- Job: the outermost vertical member of a pen's mesh, closing the strip beside the frame's leg.
- Datum: axis of the lowest cross wire. The cross wires are 3 mm thick, at 0, 159, 377 and 595 mm, with another at 748 mm.
- The leg's face is 4.5 mm from this part's axis. Above 701 mm the frame bends inward at 52.5 mm inside radius, in the same plane as this part.
- The next upright is 36.4 or 39.4 mm away, axis to axis. The gap between them may be 40 mm at most.
- The shop's mesh uses 2.3 and 3 mm wire.
- Paws and hands can reach both ends.
- The pen's test push lands at the panel's middle, not here.
- Outdoors; 540,000 a year.

The frame's bend decides the length. At 4.5 mm from the leg it cuts across this wire's line about 723 mm up, so the wire cannot reach the cross wire at 748 mm. It ends 7 mm above the axis of the one at 595 mm, the last it can be welded to. Its lower end is level with the underside of the lowest wire, which makes 603.5 mm in all.

The lighter 2.3 mm wire is enough, as the test push does not land here. It leaves 3.3 mm beside the leg and at most 37 mm to the next upright.

Above its top end, at 602 mm, the strip is still open from the leg to the next upright. Where the uprights are 39.4 mm apart that is 4.5 + 39.4 - 1.15 = 42.7 mm, 2.7 mm over the limit. Where they are 36.4 mm apart it is 39.8 mm, but the mesh may sit 1.5 mm to one side in its frame, which makes 41.3 mm. Before the mesh is made, the next upright's designer is asked to set it 34 mm from this one in both, which cuts the opening to 37.4 mm, or 38.9 mm with the mesh to one side. The wide panel's other 17 spaces grow to 40 mm, a gap of 37.7 mm, and the narrow one's other three to 38 mm, a gap of 35.7 mm. This wire stays the same for either spacing, but until the next upright moves, the strip is over the limit.

The wire is S355, straightened and cut from coil, then resistance welded at four crossings. Both ends are chamfered 0.5 mm because paws and hands can meet them. Powder coat follows on the finished panel.

The model, in FreeCAD:

```python
"""Edge upright. Its lower end is on z = 0, 1.5 mm below the axis of the lowest cross wire; the heights named below are from the floor."""

import FreeCAD as App
import Part
from FreeCAD import Vector

RAIL_H = 20
RAIL_Z = 5  # every bottom rail stands clear of the floor and drains
RAIL_TOP = RAIL_Z + RAIL_H
UPRIGHT_D, CROSS_D = 2.3, 3
WIRE_CHAMFER = 0.5  # on ends that a hand or paw meets
EDGE_OVER = 7
WIRE_GAP = 6
LOW_Z = RAIL_TOP + WIRE_GAP
CROSS_Z = [190 + 218 * i for i in range(3)]
low_z = LOW_Z
high_z = CROSS_Z[-1] + EDGE_OVER
bare_ends = True

wire = Part.makeCylinder(UPRIGHT_D / 2, high_z - low_z + CROSS_D / 2)
if bare_ends:
    end_edges = [e for e in wire.Edges if isinstance(e.Curve, Part.Circle)]
    wire = wire.makeChamfer(WIRE_CHAMFER, end_edges)

result = wire
Part.show(result)
```
